- 2,400 a year.
- Two equal halves, back to back, make a road wheel that runs inside a rubber track.
- Datum: the wheel's axis and its middle plane. The track's inner face runs at a radius of 115 mm.
- The track's guide horns pass through the wheel's middle. They are 26 mm wide and reach 35 mm in from that face; the wheel must guide them.
- Hub: an aluminium sleeve, 56 mm outside and 64 mm long, with a collar of 62 mm diameter and 8 mm width at its middle.
- Side plates stand 36 mm from the middle plane.
- Load on a wheel: 3,040 N radial at worst, and about 650 N sideways from the horns when turning.
- Mud, grit, water and frost; low mass.

At 2,400 a year a mould pays, and glass-filled PA6 gives a light wheel that cannot rust. One cavity serves, because the two halves are alike.

Each half has a 16 mm wide running band at 230 mm diameter. Its smooth web stands 16 mm from the middle plane, so the horns run in a 32 mm groove with 3 mm of play a side. Horn tips reach in to a radius of 80 mm. Just inside, at 76 mm, a ring closes onto its twin, and six M6 bolts at 68 mm draw the halves together. Webs, rings and hub then form a closed box, stiff against side force.

Walls are 4.2 mm in the web and about 3 mm elsewhere, with 3 mm ribs on the outside and in the box. Ribs stiffen it without thick places that would sink. The moulded walls have draft along one pull.

Moulding alone would not hold the hub's seat. It is bored afterwards to 55.92 mm, a light press on the sleeve. Bored dry, the halves would lose that press of 0.08 mm: in damp air this PA6 grows by about 0.2%, which is 0.11 mm on 56 mm, and in water by more. Boring them soaked is no cure: as they dried, they would shrink hard onto the sleeve and squeeze its bearings. So the halves must be moulded in PBT with 30% glass instead, which grows by less than 0.1% even in water, or under 0.06 mm here. That makes them about an eighth heavier.

CAD program (build123d, mm):

```python
"""Wheel half. Moulded; two go back to back, and their smooth webs guide the track's horns. They are bolted together on a ring just inside the horns, and so form a closed box."""

import math
from build123d import *

HORN_GAP = 32
WHEEL_R = 115
WHEEL_HALF_W, WHEEL_WALL, RING_WALL, WHEEL_EDGE, SPOKES, WHEEL_BOLT_R, WHEEL_RING_R = 32, 4.2, 3.2, 1.5, 6, 68, 76
WHEEL_WEB_Z = HORN_GAP / 2
WHEEL_HUB_D = 56
WHEEL_COLLAR = (62, 8)
WHEEL_PRESS = 0.08
METRIC = {3: (0.5, 3.4, 5.5, 2.5, 5.5, 2, 2.4), 4: (0.7, 4.5, 7, 3, 7, 2.8, 3.2), 5: (0.8, 5.5, 8.5, 4, 8, 3.5, 4.7), 6: (1, 6.6, 10, 5, 10, 4, 5.2),
          8: (1.25, 9, 13, 6, 13, 5.3, 6.8), 10: (1.5, 11, 16, 8, 16, 6.4, 8.4), 12: (1.75, 13.5, 18, 10, 18, 7.5, 10.8)}
CLEAR = {d: row[1] for d, row in METRIC.items()}
CUT = Mode.SUBTRACT


def sin(degrees):
    return math.sin(math.radians(degrees))


def cos(degrees):
    return math.cos(math.radians(degrees))


def ring_of(radius, count, start=0):
    return [(radius * cos(start + 360 * k / count), radius * sin(start + 360 * k / count)) for k in range(count)]


def circles(d, spots):
    with BuildSketch() as shape:
        with Locations(*spots):
            Circle(d / 2)
    return shape.sketch


WHEEL_BOLTS = ring_of(WHEEL_BOLT_R, SPOKES, 180 / SPOKES)

w, web, top, collar = WHEEL_WALL, WHEEL_WEB_Z, WHEEL_HALF_W, WHEEL_COLLAR[1] / 2
bore, tyre, ring, lean, rib = WHEEL_HUB_D - WHEEL_PRESS, 2 * WHEEL_R, 2 * WHEEL_RING_R, 0.4, 3
hub, band, well = bore + 2 * RING_WALL, tyre - 2 * RING_WALL, ring - 2 * RING_WALL
with BuildPart() as part:
    with BuildSketch(Plane.XZ) as section:
        Polygon(*((d / 2, z) for d, z in ((bore, collar), (hub - lean, collar), (hub, web), (well, web), (well + lean, 0), (ring - lean, 0), (ring, web), (tyre - 2 * WHEEL_EDGE, web),
                                          (tyre, web + WHEEL_EDGE), (tyre - lean, top), (band + lean, top), (band, web + w), (hub, web + w), (hub - lean, top),
                                          (bore + 1.2, top), (bore, top - 0.6))), align=None)
        roots = [(hub, web), (well, web), (ring, web), (hub, web + w), (band, web + w)]
        fillet([section.vertices().sort_by_distance((d / 2, z, 0))[0] for d, z in roots], 1.2)
    revolve(axis=Axis.Z)
    # Spokes, the ribs between them, those behind the bolts, and those in the box: root, tip, radii, number and first angle
    for root, tip, inner, outer, count, start in ((web + w, top - 0.5, hub / 2, band / 2, SPOKES, 0), (web + w, top - 1, 48, band / 2, 2 * SPOKES, 90 / SPOKES),
                                                  (web + w, top - 1, WHEEL_BOLT_R + 10, band / 2, SPOKES, 180 / SPOKES), (web, collar + 1, hub / 2, well / 2, 2 * SPOKES, 0)):
        with BuildSketch(Plane.XY.offset(root)):
            with PolarLocations((inner + outer) / 2, count, start):
                Rectangle(outer - inner + RING_WALL, rib)
        extrude(amount=tip - root, taper=0.6)
    extrude(Plane.XY.offset(web) * circles(14.6, WHEEL_BOLTS), -web, taper=1)
    extrude(circles(CLEAR[6] + 0.9, WHEEL_BOLTS), web + w, taper=1, mode=CUT)

result = part.part
```
